- Carries the drive for a robot's last axis from a motor behind the elbow to the wrist, which is pushed on from the front.
- Datum: the shoulder inside the motor's coupling, where the shaft begins.
- Coupling: bore 11.98 mm and 13 mm long, with a 5 mm keyway.
- Wrist end: a hexagon, 6.97 mm across flats and 14 mm long, whose tip stands 361 mm ahead of the shoulder. It must find its way in by itself.
- From 14 mm on, the shaft runs inside a tube of 13 mm bore that turns at its own speed; they must not touch.
- Peak torque 0.53 N m, up to 3,600 rpm.
- Greased and closed in. 1,000 a year.

The tube leaves no room for a bearing, so the shaft must stay straight at speed by itself. A solid 12 mm bar, 374 mm long, has its first whirling speed near 174 Hz, or 10,400 rpm, almost three times the running speed. It sags 0.01 mm under its own weight, against a gap of 0.5 mm.

I use ground C45 bar, so the outside needs no turning and presses straight into the coupling. A seat 3 mm deep takes a 5 × 5 × 12 mm key.

The front end has a broached socket, 7 mm across flats and 14 mm deep, which takes the hexagon in by 13 mm with 0.03 mm of play. About 2 mm of wall remains at the corners. The mouth opens in a cone to 9.3 mm, so the hexagon centres itself before its flats have to line up.

CAD program (CadQuery, mm):

```python
"""A6 shaft, along z toward the wrist. The shoulder in the coupling, where it begins, is at z = -69."""

import math
import cadquery as cq

BIG_KEY, BIG_KEY_LENGTH, BIG_KEY_DEPTH = 5, 12, 3
A6_ROD = 12
A6_ROD_X = (-69, 305)
A6_HEX = (7, 13)
HEX_MOUTH = 0.6
HEX_CONE = 30


def key_seat(d, z, key, length, depth):
    """The tight seat (P9) of a parallel key on the +X side of a shaft."""
    return (
        cq.Workplane("YZ", origin=(d / 2 - depth, 0, z))
        .rect(key - 0.02, length)
        .extrude(depth + 0.5)
        .edges("|X")
        .fillet(key / 2 - 0.02)
    )


def hexagon(flats, start, end):
    return (
        cq.Workplane("XY", origin=(0, 0, start))
        .polygon(6, flats / math.cos(math.radians(30)))
        .extrude(end - start)
    )


def socket_mouth(flats, start, end):
    """The coned mouth of a hexagon socket and the bore that guides its broach, from the mouth inward."""
    r, pilot = flats / math.sqrt(3) + HEX_MOUTH, flats / 2 - 0.05
    floor = start - 4
    return (
        cq.Workplane("XZ")
        .polyline([
            (0, end),
            (r, end),
            (pilot, end - (r - pilot) / math.tan(math.radians(HEX_CONE))),
            (pilot, floor),
            (0, floor - 0.6 * pilot),
        ])
        .close()
        .revolve(360, (0, 0, 0), (0, 1, 0))
    )


start, end = A6_ROD_X
hex_socket = (A6_HEX[0], end - A6_HEX[1] - 1, end)

result = (
    cq.Workplane("XY", origin=(0, 0, start))
    .circle(A6_ROD / 2)
    .extrude(end - start)
    .faces("<Z or >Z")
    .edges()
    .chamfer(0.5)
    .cut(key_seat(A6_ROD, start + 7, BIG_KEY, BIG_KEY_LENGTH, BIG_KEY_DEPTH))
    .cut(hexagon(*hex_socket))
    .cut(socket_mouth(*hex_socket))
)
```
